- A valve flushes its line into this cup, which leads the liquid to a waste tube by gravity.
- Drops arrive from above within 1 mm of the cup's axis, and may splash.
- It stands on a plastic bracket 20 mm thick, 15 mm wide at its rounded nose, with an upright 8.1 mm hole. The bracket's long edges are rounded by 3 mm, so its top and underside are flat over the middle 9 mm of that width.
- Below the bracket, a 15 mm round stem with an M8 x 1.25 female thread, 14 mm deep, carries the waste on. Cup and stem hold each other to the bracket.
- Room above the bracket's top face: 60 mm high, 30 mm across.
- Liquids: methanol, acetonitrile, buffer salts.
- Quantity: 300 a year.

Everything here is round about one axis, so the cup is turned from polypropylene bar, which stands these solvents.

The mouth is 19 mm inside a 1.5 mm wall. A drop 1 mm off centre still lands 8.5 mm from the wall. The hollow is 13 mm deep to the drain, and one drill makes it: its point leaves a conical floor that runs to a 3.2 mm bore, so no ledge holds liquid back.

An 8 mm spigot passes through the bracket's 8.1 mm hole and reaches 12 mm beyond it into the stem. The M8 thread starts 2 mm inside the bracket, so the stem can pull up tight against the underside. The cup's flat shoulder, 18 mm across, bears on the 9 mm wide flat of the top face, mostly before and behind the hole. No separate screw is needed, and the joint comes apart by hand for cleaning.

The part in FreeCAD (millimetres):

```python
"""Station cup."""

import math
import FreeCAD as App
import Part
from FreeCAD import Vector

PORT_BORE = 3.2
ARCH_H = 20
CUP_D = 22
CUP_H = 16
CUP_WALL = 1.5
CUP_SPIGOT = 8
CUP_THREAD = 12
CUP_DEPTH = 13
POINT = math.tan(math.radians(31))
CUP_END = -ARCH_H - CUP_THREAD
CUP_OUTSIDE = [(CUP_SPIGOT / 2 - 0.8, CUP_END), (CUP_SPIGOT / 2, CUP_END + 0.8), (CUP_SPIGOT / 2, 0), (CUP_D / 2 - 2, 0), (CUP_D / 2, 2), (CUP_D / 2, CUP_H)]
CUP_INSIDE = [(CUP_D / 2 - CUP_WALL, CUP_H), (CUP_D / 2 - CUP_WALL, CUP_H - CUP_DEPTH + (CUP_D / 2 - CUP_WALL - PORT_BORE / 2) * POINT), (PORT_BORE / 2, CUP_H - CUP_DEPTH), (PORT_BORE / 2, CUP_END)]
outline = CUP_OUTSIDE + CUP_INSIDE

points = [Vector(r, 0, z) for r, z in outline]
profile = Part.Face(Part.makePolygon(points + points[:1]))
piece = profile.revolve(Vector(0, 0, 0), Vector(0, 0, 1), 360)

result = piece
Part.show(result)
```
